This carriage lifts a vacuum shaft on a lead screw over 169 mm of upright travel, in room air with grease; 200 a year. Measured from the screw's axis and its own underside, 21 mm ball bushes with circlip grooves 43.4 mm apart lie 40 mm to each side, two sprung nut halves, 19.9 mm across, enter from above and below and need grease between them, and a 46 mm bellows foot with a 19.95 mm pilot sits 37 mm forward at height 15, loaded by 108 N up or 85 N down. Bumpers 12 mm across strike it above and below at 31 mm to each side, 21 mm forward, with 480 N in all; a flag stands 31 mm left, 29 mm forward, and the room ends 59 mm to each side, 15 mm behind, at a board carrier 63.4 mm forward and at a 40 mm motor 37.2 mm right, 64.4 mm forward. On the left, the flag's optical forks reach in to 42.3 mm from the axis, between 17 and 42 mm forward, and the carriage travels past them.

The bellows pulls 37 mm away from the screw, so the bushes must resist 108 × 37 = 4.0 N m without binding. Their bores, the nut's and the foot's pilot are therefore cut in one set-up, in one block of 6061-T6.

The block is 43.2 mm high, which leaves 0.1 mm at each end for the bushes' circlips to enter. It measures 108 × 28 mm in plan. That keeps 3.5 mm of wall round the bushes and 1 mm of air behind.

A round nose, 46 mm across and 15 mm thick, carries the foot and passes the motor by 3 mm. Above it the block is hollowed to 50 mm across, so the bellows has 2 mm all round.

Cheeks on both sides of this hollow give the bumpers solid metal to strike. The left one also carries the flag. The right one takes a grease nipple, from which a 4 mm hole leads between the nut halves.

The part in OpenSCAD (millimetres):

```openscad
// Carriage. The lead screw's axis is its z axis; the nose in front carries the bellows foot.

$fn = 96;
eps = 0.01;

// Rotations that turn z to the outward direction of a face
UP = [0, 0, 0];
DOWN = [180, 0, 0];
FRONT = [90, 0, 0];
SIDES = [-1, 1];
PITCH = [[2, 0.4], [3, 0.5], [4, 0.7], [5, 0.8], [6, 1.0]];
CLEAR = [[2, 2.4], [3, 3.4], [4, 4.5], [5, 5.5]];
LEAD_IN = 0.4;
PLATE_T = 16;
BASE_Z = 62;
BASE_TOP = BASE_Z + PLATE_T;
OVERRUN = 2;
LIFT_Y = 50;
SCREW_Y = 87;
ROD_X = 40;
BUSH_D = 21;
BUSH_SPAN = 46;
BUSH_GROOVE_W = 1.3;
BUMPER_H = 10;
CARRIAGE_Z = BASE_TOP + BUMPER_H + OVERRUN;
CIRCLIP_PLAY = 0.1;  // lets the circlips enter on the shortest bush
CARRIAGE_H = BUSH_SPAN - 2 * (BUSH_GROOVE_W + CIRCLIP_PLAY);
CARRIAGE_W = 108;
CARRIAGE_D = 28;
CARRIAGE_R = 5;
CARRIAGE_FILLET = 7.5;
NOSE_H = 15;
CHEEK_X = 36;
CHEEK_Y = 58;
CHEEK_LEAN = 25;
CHEEK_ROOT_X = CHEEK_X + (SCREW_Y - CARRIAGE_D / 2 - CHEEK_Y) * tan(CHEEK_LEAN);
// from the right cheek into the room between the nut halves
GREASE_TAP = [6, 7.5];
GREASE_FROM_EDGE = 7;
GREASE_WAY_D = 4;
GREASE_WAY_L = 38;
GREASE_OUT = [0, 90, -CHEEK_LEAN];
GREASE_AT = [
    CHEEK_X + GREASE_FROM_EDGE * sin(CHEEK_LEAN),
    CHEEK_Y - SCREW_Y + GREASE_FROM_EDGE * cos(CHEEK_LEAN),
    CARRIAGE_H / 2
];
NUT_D = 20;
NUT_HOLE_X = 14.5;
NUT_TAP = [4, 9];
SHOULDER_TAP = [3, 9];
BELLOWS_OD = 46;
BELLOWS_ROOM_D = BELLOWS_OD + 4;
FOOT_PILOT_D = 20;
FOOT_RING = [3, 32, 30];  // count, diameter, first angle
FOOT_Z = CARRIAGE_Z + NOSE_H;
FLAG_Z = FOOT_Z + 3;
FLAG_SCREW_X = -31;
FLAG_SCREW_Z = [6, 18];
FLAG_TAP = [3, 7];

nose_y = LIFT_Y - SCREW_Y;
nose_r = BELLOWS_OD / 2;
cheek_y = CHEEK_Y - SCREW_Y;
front = -CARRIAGE_D / 2;

function circle_of(pattern, z, x = 0, y = 0) = [
    for (k = [0 : pattern[0] - 1])
        let (turn = pattern[2] + 360 * k / pattern[0])
            [x + pattern[1] / 2 * cos(turn), y + pattern[1] / 2 * sin(turn), z]
];

// Places on a face, with z along its outward direction.
module seats(points, out) {
    for (point = points)
        translate(point) rotate(out) children();
}

module drill(points, out, d, depth) {
    seats(points, out)
        translate([0, 0, -depth]) cylinder(d = d, h = depth + eps);
}

// Blind threads, with the core hole three pitches deeper.
module tap(points, out, thread) {
    m = thread[0];
    depth = thread[1];
    pitch = lookup(m, PITCH);
    drill(points, out, m, depth);
    drill(points, out, m - pitch, depth + 3 * pitch);
}

// Chamfers the mouths of holes.
module lead_in(points, out, d, size = LEAD_IN) {
    seats(points, out)
        translate([0, 0, -size])
            cylinder(r1 = d / 2, r2 = d / 2 + size + eps, h = size + eps);
}

// Reamed or bored seats, with their lead-in.
module fitting_bore(points, out, d, depth) {
    drill(points, out, d, depth);
    lead_in(points, out, d);
}

module plan() {
    // fills the inner corners at the cheeks and the nose
    offset(r = -CARRIAGE_FILLET) offset(delta = CARRIAGE_FILLET) {
        offset(r = CARRIAGE_R)
            square([CARRIAGE_W - 2 * CARRIAGE_R, CARRIAGE_D - 2 * CARRIAGE_R], center = true);
        polygon([
            [-CHEEK_X, cheek_y], [CHEEK_X, cheek_y],
            [CHEEK_ROOT_X, front], [CHEEK_ROOT_X, 0],
            [-CHEEK_ROOT_X, 0], [-CHEEK_ROOT_X, front]
        ]);
        translate([-nose_r, nose_y]) square([2 * nose_r, -nose_y]);
        translate([0, nose_y]) circle(nose_r);
    }
}

// room for the bellows
module bellows_room() {
    translate([0, 0, NOSE_H]) linear_extrude(CARRIAGE_H) {
        translate([-CHEEK_X, nose_y - BELLOWS_OD])
            square([2 * CHEEK_X, cheek_y - nose_y + BELLOWS_OD]);
        translate([0, nose_y]) circle(d = BELLOWS_ROOM_D);
    }
}

module carriage() {
    difference() {
        linear_extrude(CARRIAGE_H) plan();
        bellows_room();
        fitting_bore([for (side = SIDES) [side * ROD_X, 0, CARRIAGE_H]], UP, BUSH_D, CARRIAGE_H + eps);
        fitting_bore([[0, 0, CARRIAGE_H]], UP, NUT_D, CARRIAGE_H + eps);
        lead_in([[0, 0, 0]], DOWN, NUT_D);
        tap([GREASE_AT], GREASE_OUT, GREASE_TAP);
        drill([GREASE_AT], GREASE_OUT, GREASE_WAY_D, GREASE_WAY_L);
        tap([for (side = SIDES) [side * NUT_HOLE_X, 0, CARRIAGE_H]], UP, NUT_TAP);
        tap([for (side = SIDES) [side * NUT_HOLE_X, 0, 0]], DOWN, SHOULDER_TAP);
        fitting_bore([[0, nose_y, NOSE_H]], UP, FOOT_PILOT_D, NOSE_H + eps);
        drill(circle_of(FOOT_RING, 0, y = nose_y), DOWN, lookup(4, CLEAR), NOSE_H + eps);
        tap([for (z = FLAG_SCREW_Z) [FLAG_SCREW_X, cheek_y, FLAG_Z + z - CARRIAGE_Z]], FRONT, FLAG_TAP);
    }
}

carriage();
```
